- Bed for a strapped-down battery pack on top of a drone's polyethylene tank; one per drone, 2,000 a year.
- Pack: up to 65 N.
- Datum: middle of the tank's flat top, x across, y to the rear.
- M4 inserts in the tank: two in front at (±21, -116) and one behind at (0, 160), which takes a thumb screw.
- The tank shrinks unevenly after moulding and swells in the sun: allow 1% between front and rear.
- Raised shoulders leave 210 mm of width.
- Spilled liquid must not stand under the pack.
- Mass counts on every flight.

The tank supports it from below through pads, so the plate only spreads the pack's 65 N between them and gives it a flat, hard bed. For that, 1.5 mm of 5052-H32 will do: even all 65 N midway between two pads 62 mm apart, on a plain strip 19 mm wide, would bend it with 141 MPa, and it yields at 160 MPa or more. It is laser cut, which makes the many slots without a tool, and anodised.

It is 200 mm wide, between the shoulders, and narrows at the rear to a tongue that holds the thumb screw.

Over the 276 mm between front and rear screws, 1% is 2.8 mm. The two front holes are 5.5 mm and locate the plate. The rear one is a slot, 6 mm wide with 8 mm of travel, so the tank can move without buckling it.

Thirty-six slots, 6 mm wide, save about 38 g and let liquid through. Flat on the tank, the plate would have them closed from below, and up to 14 ml would stand under the pack in pockets 1.5 mm deep. So it stands on 20 nylon pads, 3 mm thick and 12 mm across, and liquid runs out under its edges. A film can stay on the tank's level top until the drone tilts, but the pack lies 4.5 mm above that top. The pads sit 62 mm apart under the plain strips between the rows of slots, at x = 0 and ±62, and 10 mm to either side of each screw hole. They are glued to the plate after anodising, and not to the tank, which can still slide under them. They add 8 g and lift the pack by 3 mm. All three screws are M4 x 12, which reach 7.5 mm into the 10 mm inserts; M4 x 8 would reach only 3.5 mm. The slanted slots keep webs of almost 10 mm between them, and those along the sides 6 mm.

The part in FreeCAD (millimetres):

```python
"""Battery plate."""

import FreeCAD as App
import Part
from FreeCAD import Vector

TANK_CLEAR = 5.5  # for M4 screws into the tank, whose inserts stray with its shrinkage
PLATE_T, PLATE_R = 1.5, 5
PLATE_HALF = [(62, -124), (70, -131), (90, -131), (100, -120), (100, 153), (44, 153), (28, 172)]
PLATE_SCREWS, PLATE_LATCH, LATCH_TRAVEL = [(21, -116), (-21, -116)], (0, 160), 8  # the rear hole is a slot, for the tank's shrinkage and its growth in the sun
PAD_D, PAD_T = 12, 3  # nylon, glued on after anodising; they let liquid out under the plate's edges
PADS = [(x, y) for x in (-62, 0, 62) for y in (-54, 8, 70, 132)] + [(-62, -116), (62, -116)] + [(x + side, y) for x, y in (*PLATE_SCREWS, PLATE_LATCH) for side in (10, -10)]
SLOT_D = 6
PLATE_SLOTS = [((s * 16, y), (s * 50, y - 30)) for s in (1, -1) for y in range(-77, 113, 21)] + [((s * x, y - 15), (s * x, y + 15)) for s in (1, -1) for x in (75, 87) for y in (-100, -46, 32, 112)]


def outline(points, z=0):
    corners = [Vector(x, y, z) for x, y in points]
    return Part.Face(Part.makePolygon(corners + corners[:1]))


def both_sides(half):
    return [*half, *[(-x, y) for x, y in reversed(half)]]


def slot(a, b):
    """A slot through the plate, with its end arcs centred on a and b."""
    a, b = Vector(a[0], a[1], PAD_T), Vector(b[0], b[1], PAD_T)
    end = (b - a).normalize() * (SLOT_D / 2)
    side = Vector(-end.y, end.x, 0)
    wire = Part.Wire([
        Part.LineSegment(a - side, b - side).toShape(),
        Part.Arc(b - side, b + end, b + side).toShape(),
        Part.LineSegment(b + side, a + side).toShape(),
        Part.Arc(a + side, a - end, a - side).toShape(),
    ])
    return Part.Face(wire).extrude(Vector(0, 0, PLATE_T))


# the laser cuts this sheet; the pads are shown in place
plate = outline(both_sides(PLATE_HALF), PAD_T).extrude(Vector(0, 0, PLATE_T))
plate = plate.makeFillet(PLATE_R, [e for e in plate.Edges if e.BoundBox.ZLength > PLATE_T / 2])

holes = [slot(a, b) for a, b in PLATE_SLOTS]
holes += [Part.makeCylinder(TANK_CLEAR / 2, PLATE_T, Vector(x, y, PAD_T)) for x, y in PLATE_SCREWS]
x, y = PLATE_LATCH
holes.append(slot((x, y - LATCH_TRAVEL / 2), (x, y + LATCH_TRAVEL / 2)))
plate = plate.cut(holes)

pads = [Part.makeCylinder(PAD_D / 2, PAD_T, Vector(x, y, 0)) for x, y in PADS]  # the pads stand on the tank's top, z = 0
result = plate.fuse(pads).removeSplitter()
Part.show(result)
```
